The rear length of a wind tunnel sting: 468 mm between joint faces, made once a year. It carries everything ahead of it; dead weight reaches 4.9 kN m at its rear joint, which may not open.

Datum: front face, z aft. The front barrel is 238 mm across there, with a 180 mm socket 120 mm deep. Six M20 cone-point screws point inward through it at z −60, every 60° from 30°. It has a loose 10 mm dowel hole 104 mm above the axis.

Behind, at z 468, the support head's face is 264 mm across. A spigot stands forward from it, 220 mm across and 118 mm long, with six cone seats at z 409 at the same angles, and a loose dowel hole 120 mm above the axis.

A 6 mm rope sling for cables goes round at z 237. The piece is put up by a hoist on an M16 eye.

Both joints are drawn shut by cone screws, so I need a spigot in front, a socket behind, and a full ring face at each. The seats in my spigot lie at z −59, 1 mm nearer the face than the screws, and my own M20 threads at z 408 are offset from the head's seats likewise. Tightening therefore pulls the faces together, with about 125 kN. The rear ring then stays closed to 125 kN × 56 mm = 7 kN m.

Strength is no issue: even 4.9 kN m on the 180 mm spigot with its 140 mm bore stays under 20 MPa. So S355 hollow bar is enough, turned outside, with the bore left as bought.

The outside widens from 238 to 260 mm, which leaves about 18 mm of wall for the M20 threads over the 220 mm socket. A groove 6 mm wide keeps the sling in place. The M16 thread is at z 190, over the centre of mass, so that the 110 kg piece hangs level. A DIN 580 eye has a 27 mm shank and a flat collar 35 mm across. On the round outside the collar would rock, since the surface falls away by 1.2 mm at its edges, and in a thread 26 mm deep the shank would bottom 1 mm too soon. So there is a flat 40 mm across, sunk 2 mm, with full thread to 30 mm below it.

The part in build123d (millimetres):

```python
"""Rear barrel. z points aft from its front face, and y down."""

from build123d import *

PRESS = 0.02
STING_Z = -382
STRUT_TOP = -26
CRANK = [(580, STRUT_TOP, 744, STRUT_TOP, 32), (574, -92, 751, -90, 30), (594, -165, 780, -153, 30), (640, -248, 835, -216, 33), (697, -336, 900, -273, 42),
         (790, -409, 973, -308, 54), (934, -445, 1061, -317, 66), (1115, -456, 1173, -310, 76), (1316, -464, 1316, -300, 82)]
CRANK_END = CRANK[-1][0]
FRONT_BARREL = [(CRANK_END, 87), (1669, 106), (2050, 119)]  # y, radius
REAR_BARREL = [(2050, 119), (2518, 130)]
BARREL_GROOVE, GROOVE, BARREL_BORES = 2284, (6, 3), (118, 140)  # the bores, as the hollow bar comes
STING_JOINTS = [(CRANK_END, 1), (REAR_BARREL[0][0], -1), (REAR_BARREL[-1][0], -1)]  # y of each face, and the way its spigot points
SPIGOTS = (124, 180, 220)
SPIGOT_LENGTH = 118
SPIGOT_PLAY = 0.06
STING_DOWELS = (72, 104, 120)
CONE_SCREW, CONE_SCREWS, CONE_STATION, CONE_DRAW, CONE_PILOT, CONE_MOUTH = (20, 25), 6, 60, 1, (6, 14), 1.5  # each seat lies off its screw by the draw
LIFTING_THREAD, LIFTING_POINTS = (16, 30), (1040, 1720, 2240, 2810)  # for an eye bolt over the centre of mass of crank, barrels and head
LIFTING_FLAT = (40, 2)  # seats the eye's collar: diameter, and depth under the round surface; the thread's depth counts from it
UP = (Align.CENTER, Align.CENTER, Align.MIN)
DOWN = (Align.CENTER, Align.CENTER, Align.MAX)
AFT = Rot(-90, 0, 0)
DOWNWARD = Rot(180, 0, 0)


def outward(side):
    return Rot(0, 90 * side, 0)


def sunk(places, depth):
    return [place * Pos(0, 0, -depth) for place in places]


def drill(places, diameter, depth):
    """Holes from each place down its z. A tapped hole is drawn at the thread's major diameter."""
    with Locations(*places):
        Cylinder(diameter / 2, depth, align=DOWN, mode=Mode.SUBTRACT)


def turned(*points):
    """The half section of a round piece, as (radius, z), with z along its axis."""
    with BuildSketch(Plane.XZ) as section:
        Polygon(*points, align=None)
    return section.sketch


def sting_face(y):
    return Pos(0, y, STING_Z) * AFT


def cone_places(k, station=CONE_STATION):
    """Round the spigot of joint k, on its skin, with z outward."""
    y, way = STING_JOINTS[k]
    return [sting_face(y + way * station) * Rot(0, 0, 360 * (n + 0.5) / CONE_SCREWS) * Pos(SPIGOTS[k] / 2, 0, 0) * outward(1) for n in range(CONE_SCREWS)]


def cone_seats(k, origin):
    """The screws bear on one flank of these seats: at 130 N m they draw the joint shut with 125 kN, which keeps the last one closed to 7 kN m against 4.9 of dead weight"""
    mouth, (pilot, depth) = CONE_SCREW[0] / 2 + CONE_DRAW, CONE_PILOT
    with BuildPart() as seat:
        revolve(turned((0, -depth), (pilot / 2, -depth), (pilot / 2, pilot / 2 - mouth), (mouth, 0), (0, 0)), Axis.Z)
    return [sting_face(origin).inverse() * p * seat.part for p in cone_places(k, CONE_STATION - CONE_DRAW)]


def cone_threads(k, origin):
    y, way = STING_JOINTS[k]
    wall = barrel_radius(y + way * CONE_STATION) - SPIGOTS[k] / 2
    mouths = [sting_face(origin).inverse() * p for p in sunk(cone_places(k), -wall)]
    drill(sunk(mouths, -1), CONE_SCREW[0], wall + 4)
    with Locations(*sunk(mouths, CONE_MOUTH)):
        Cone(CONE_SCREW[0] / 2, CONE_SCREW[0] / 2 + 2 * CONE_MOUTH, 2 * CONE_MOUTH, align=UP, mode=Mode.SUBTRACT)


def spigot_line(k):
    """Radius and z of the spigot of joint k, from its face to its end."""
    radius, way = (SPIGOTS[k] - SPIGOT_PLAY) / 2, STING_JOINTS[k][1]
    return [(radius, 0), (radius, way * (SPIGOT_LENGTH - 4)), (radius - 1.5, way * SPIGOT_LENGTH)]


def socket_line(k, face, bore):
    """Radius and z of the socket of joint k, from the face at this z in to the barrel's bore."""
    radius, way = SPIGOTS[k] / 2, STING_JOINTS[k][1]
    return [(radius + 1, face), (radius, face + way), (radius, face + way * (SPIGOT_LENGTH + 2)), (bore / 2, face + way * (SPIGOT_LENGTH + 2))]


def lifting_thread(y, radius, origin):
    flat = sting_face(origin).inverse() * Pos(0, y, STING_Z + radius - LIFTING_FLAT[1])
    drill(sunk([flat], -5), LIFTING_FLAT[0], 5)
    drill(sunk([flat], -1), LIFTING_THREAD[0], LIFTING_THREAD[1] + 1)


def barrel_radius(y):
    line = FRONT_BARREL + REAR_BARREL[1:]
    (y0, r0), (y1, r1) = next((a, b) for a, b in zip(line, line[1:]) if y <= b[0] or b is line[-1])
    return r0 + (r1 - r0) * (y - y0) / (y1 - y0)


(front, small), (rear, large) = REAR_BARREL
length, groove = rear - front, BARREL_GROOVE - front
with BuildPart() as barrel:
    revolve(turned((BARREL_BORES[1] / 2, -SPIGOT_LENGTH), *spigot_line(1)[::-1], (small - 1, 0), (small, 1), (large, length - 1), (large - 1, length), *socket_line(2, length, BARREL_BORES[1])), Axis.Z)
    floor = round(barrel_radius(BARREL_GROOVE)) - GROOVE[1]
    flanks = [[(floor, z), (floor + GROOVE[1], z), (floor + GROOVE[1] + 2, z + way * 2)] for z, way in ((groove, -1), (groove + GROOVE[0], 1))]
    revolve(turned(*flanks[0], *flanks[1][::-1]), Axis.Z, mode=Mode.SUBTRACT)
    drill([Pos(0, -STING_DOWELS[1], 0) * DOWNWARD, Pos(0, -STING_DOWELS[2], length)], 10 - PRESS, 16)
    add(cone_seats(1, front), mode=Mode.SUBTRACT)
    cone_threads(2, front)
    lifting_thread(LIFTING_POINTS[2], barrel_radius(LIFTING_POINTS[2]), front)

result = barrel.part
```
